Nothing but friction keeps a pruner's lock button where the thumb leaves it, and this part supplies the force. It sits around the pin's 3.5 mm stem, in a gap of 0.55 mm between the button's flat underside, 11 mm across, and a greased steel track.

The track has a 4.8 mm slot down its middle, which leaves a land about 1 mm wide at each side. The part travels 7 mm along it with the button. It must press with about 12 N: the force rubs on two faces, and the thumb should need no more than 15 N. It should still press if the gap varies by a tenth or two, and survive being squeezed flat. It must not show beyond the button. Rain and sap reach it, and nobody will replace it. We need 100,000 a year.

Standard wave washers of this size are too stiff for a thumb, so I stamp one from hard 301 stainless strip, only 0.15 mm thick. Stainless, because a plated layer would rub off.

It has a single bow. The crest lies across the track and bridges the slot onto both lands, and the two raised ends press up under the button. It is 10.5 mm across, just inside the button's rim, which gives the longest and softest spring. The 3.7 mm bore runs freely on the stem.

The shape here is the fitted one, bowed by 0.4 mm, which with the strip fills the 0.55 mm gap. It leaves the tool bowed by 1.1 mm, so it is squeezed by 0.7 mm for its 12 N. A tenth of a millimetre in the gap then changes the force by under 2 N. At 12 N the thumb needs 2 × 12 × 0.15 = 3.6 N on grease.

The part in CadQuery (millimetres):

```python
"""Wave washer. One wave, as fitted: its crest lies across the track, and its ends press under the button."""

import cadquery as cq

WAVE_D = 10.5
WAVE_BORE = 3.7
WAVE_T = 0.15
WAVE_BOW = 0.4
WAVE_R = WAVE_D**2 / (8 * WAVE_BOW) + WAVE_BOW / 2


def ring(outside, bore, height):
    return (
        cq.Workplane("XY")
        .circle(outside / 2)
        .circle(bore / 2)
        .extrude(height, both=True)
    )


washer = (
    cq.Workplane("XZ")
    .center(0, WAVE_R + WAVE_T)
    .circle(WAVE_R + WAVE_T)
    .circle(WAVE_R)
    .extrude(WAVE_D, both=True)
    .intersect(ring(WAVE_D, WAVE_BORE, WAVE_R))
)

result = washer
```
